- Body of an air gripper for sprues: it hangs on a wrist shaft and is the cylinder for the gripper's piston.
- Datum: the rear face, on the gripper's axis.
- Wrist shaft: 10 mm, entering 18.5 mm, with a flat 4 mm from its axis. A separate 6 mm cap with four M4 screws, at 5 and 14 mm from the datum and 8.5 mm to either side, presses on the flat. Torque 0.7 N m.
- Piston: 19.92 mm across, 10 mm long, with O-ring and magnet. Its rear face moves between 37 and 43 mm.
- The front head, 25 mm square, closes the cylinder at 69 mm with a 2 mm spigot and four M3 screws on a 19 mm square.
- Air at 0.6 MPa enters through an M5 elbow behind the piston.
- A magnetic switch, 2.9 mm wide, must lie close to the piston, 5.5 mm off centre; its M3 screw is at 25 mm.
- Weight counts: the arm stops it from 2 m/s.
- 300 a year.

One piece of 25 mm square 6061 bar, 69 mm long, does it all: a clamp at the rear, a cylinder at the front and about 10 mm of solid metal between. At 0.6 MPa the 2.5 mm wall round the 20 mm bore carries only 2.4 MPa, so the bar's size comes from the head's screws. Milled and hard anodised, the bore resists the O-ring.

The rear 19 mm is cut away 3.7 mm above the axis. The shaft's flat lies at 4 mm, so the cap bears on the flat and never on the body.

The bore's floor at 37 mm is the piston's rear stop. Behind it a 10 mm chamber, reaching back to 29 mm, takes the M5 port at 32 mm, so air gets behind a piston that rests on the floor.

Two grooves, 3 mm wide and 1.5 mm deep, run beside the axis from the clamp to the front face. One holds the switch, with 1.7 mm of wall left to the bore.

The part in FreeCAD (millimetres):

```python
"""Gripper body."""

import FreeCAD as App
import Part
from FreeCAD import Vector
from math import radians, tan

NX = Vector(-1, 0, 0)
PY = Vector(0, 1, 0)
PZ = Vector(0, 0, 1)
NZ = Vector(0, 0, -1)
ORIGIN, SIDES = Vector(0, 0, 0), (1, -1)


def corners(width, height):
    return [(sx * width / 2, sy * height / 2) for sx in SIDES for sy in SIDES]


PITCH = {3: 0.5}
LEAD = 0.5
GRIP_W = 25
GRIP_L = 69
GRIP_CLAMP = 19
GRIP_SPLIT = 3.7
GRIP_BORE = 20
GRIP_FLOOR = 37
GRIP_PORT = 32
GRIP_CAP_SCREWS = [(s * 8.5, z) for s in SIDES for z in (5, 14)]
GROOVE_X, GROOVE_W, GROOVE_DEPTH, SWITCH_SCREW = 5.5, 3, 1.5, 25
HEAD_SCREWS = corners(19, 19)


def block(x0, x1, y0, y1, z0, z1):
    return Part.makeBox(x1 - x0, y1 - y0, z1 - z0, Vector(x0, y0, z0))


def hole(d, depth, way, *points, lead=0):
    """Flat-bottomed or through holes in a face that looks along way."""
    tools = []
    for p in points:
        tools.append(Part.makeCylinder(d / 2, depth, p, way * -1))
        if lead:
            tools.append(Part.makeCone(d / 2 + lead, d / 2, lead, p, way * -1))
    return tools


def tapped(d, depth, way, *points):
    """Blind threads, drilled two pitches deeper."""
    core, drilled = d - PITCH[d], depth + 2 * PITCH[d]
    tools = []
    for p in points:
        tools.append(Part.makeCylinder(d / 2, depth, p, way * -1))
        tools.append(Part.makeCylinder(core / 2, drilled, p, way * -1))
        tools.append(Part.makeCone(core / 2, 0, core / 2 * tan(radians(20)), p - way * drilled, way * -1))
    return tools


half = GRIP_W / 2
body = block(-half, half, -half, half, 0, GRIP_L)

cuts = [block(-half, half, GRIP_SPLIT, half, 0, GRIP_CLAMP)]
cuts += hole(10, GRIP_CLAMP, NZ, ORIGIN)
cuts += hole(4, GRIP_W, PY, *[Vector(x, half, z) for x, z in GRIP_CAP_SCREWS])
cuts += hole(GRIP_BORE, GRIP_L - GRIP_FLOOR, PZ, Vector(0, 0, GRIP_L), lead=LEAD)
cuts += hole(10, GRIP_L - GRIP_PORT + 3, PZ, Vector(0, 0, GRIP_L))
cuts += hole(5, half, NX, Vector(-half, 0, GRIP_PORT))  # M5 air port
cuts += tapped(3, 7.5, PZ, *[Vector(x, y, GRIP_L) for x, y in HEAD_SCREWS])
for s in SIDES:  # switch grooves
    cuts.append(block(s * GROOVE_X - GROOVE_W / 2, s * GROOVE_X + GROOVE_W / 2, half - GROOVE_DEPTH, half, 0, GRIP_L))
cuts += tapped(3, 6, PY, Vector(0, half, SWITCH_SCREW))

for tool in cuts:
    body = body.cut(tool)

result = body.removeSplitter()
Part.show(result)
```
